Needed: an enclosure in which a plant's power and signal cables join those of a robot's tool. Datum: the centre of its underside; "front" faces the robot.

- Beam below: four M6 nuts on a 190 × 44 mm rectangle, its centre 55 ahead.
- Terminals: a rail 240 long, set across the box at the centre, 50 wide and 48 high, with M4 screws 110 either side.
- One M6 earth screw.
- Cables: two of 22 to 24 mm at the front and two at the rear, each through an M32 gland.
- Lid: 392 × 332 inside, its underside 138 up, with a 3.5 mm foam strip round the edge. M4 screws enter both ends, 126 up and 90 either side of centre.
- IP54, weld spatter, indoors.
- 600 a year.

Thick cables need room to bend, so length comes first. The box is 390 × 330 mm, which leaves 168 mm between the terminals and each end wall, about seven diameters of the largest cable.

It is a tray of 1.9 mm DC01 with four sides bent up from the floor. The corners butt and are filled with seam sealer, which avoids welding and grinding. Powder coat follows.

The sides are 135.6 mm high. The rim therefore presses 1.1 mm into the lid's foam strip, while 1 mm of play all round allows for bends and paint.

Each end has two 32.5 mm gland holes. Clinch nuts take the lid, terminal and earth screws, since the sheet is too thin for a good thread. Those for the lid sit inside the end walls.

The part in CadQuery (millimetres):

```python
"""Junction box."""

import cadquery as cq

CLEAR = {3: 3.4, 4: 4.5, 5: 5.5, 6: 6.6, 8: 9, 10: 11, 12: 13.5, 16: 17.5}
GLAND = 32
CLINCH = {4: (5.4, 7.9, 2), 6: (8.7, 11, 4)}  # self-clinching nuts: hole, body, height


def grid(x, y, at=(0, 0)):
    return [(at[0] + i * x / 2, at[1] + j * y / 2) for i, j in ((-1, -1), (1, -1), (1, 1), (-1, 1))]


def bend_radius(thick):
    return round(thick * (2 if thick > 6 else 1.25), 1)


THIN = 1.9


def setback(thick):
    return thick + bend_radius(thick)


BOX_X = (735, 1125)
BOX_Y = 165
BOX_HIGH = 138
BOX_HALF = (BOX_X[1] - BOX_X[0]) / 2
BOX_SCREWS, TERMINAL_SCREWS, BOX_EARTH = grid(190, 44, (-55, 0)), [(0, -110), (0, 110)], (100, 110)
BOX_GLANDS, BOX_INLETS, LID_SCREWS, LID_DROP = [(-105, 75), (-50, 95)], [(-132, 70), (-75, 70)], (-90, 90), 12


def channel(plane, half, run, high):
    """A floor with a side bent up at each end of the plane's x; run is half its length."""
    flat, inner, bend = half - setback(THIN), half - THIN, setback(THIN)
    return (
        cq.Workplane(plane)
        .moveTo(-half, high)
        .lineTo(-half, bend)
        .tangentArcPoint((-flat, 0), relative=False)
        .lineTo(flat, 0)
        .tangentArcPoint((half, bend), relative=False)
        .lineTo(half, high)
        .lineTo(inner, high)
        .lineTo(inner, bend)
        .tangentArcPoint((flat, THIN), relative=False)
        .lineTo(-flat, THIN)
        .tangentArcPoint((-inner, bend), relative=False)
        .lineTo(-inner, high)
        .close()
        .extrude(run, both=True)
    )


def tray(half_x, half_y, high):
    """Four sides bent from a floor; they butt at the corners, which are filled with seam sealer."""
    x, y, up = half_x - setback(THIN), half_y - setback(THIN), high - setback(THIN)
    ear = bend_radius(THIN) - 0.2
    level = cq.Workplane("XY", origin=(0, 0, setback(THIN)))
    ends = (
        level.pushPoints([(-half_x + THIN / 2, 0), (half_x - THIN / 2, 0)])
        .rect(THIN, 2 * half_y)
        .extrude(up)
    )
    sides = (
        level.pushPoints([(0, -half_y + THIN / 2), (0, half_y - THIN / 2)])
        .rect(2 * (x + ear), THIN)
        .extrude(up)
    )
    return channel("XZ", half_x, y, high).union(channel("YZ", half_y, x, high)).union(ends).union(sides)


junction_box = tray(BOX_HALF, BOX_Y, BOX_HIGH - bend_radius(THIN))

# Floor: mounting screws, terminal nuts and earth nut
floor = cq.Workplane("XY", origin=(0, 0, THIN))
junction_box = (
    junction_box
    .copyWorkplane(floor).pushPoints(BOX_SCREWS).hole(CLEAR[6])
    .copyWorkplane(floor).pushPoints(TERMINAL_SCREWS).hole(CLINCH[4][0])
    .copyWorkplane(floor).pushPoints([BOX_EARTH]).hole(CLINCH[6][0])
)

# Ends: lid nuts in both, inlets at +x and glands at -x
reach = BOX_HALF + 5
lid_nuts = (
    cq.Workplane("YZ")
    .pushPoints([(y, BOX_HIGH - LID_DROP) for y in LID_SCREWS])
    .circle(CLINCH[4][0] / 2)
    .extrude(reach, both=True)
)
inlets = cq.Workplane("YZ").pushPoints(BOX_INLETS).circle((GLAND + 0.5) / 2).extrude(reach)
glands = cq.Workplane("YZ").pushPoints(BOX_GLANDS).circle((GLAND + 0.5) / 2).extrude(-reach)

result = junction_box.cut(lid_nuts).cut(inlets).cut(glands)
```
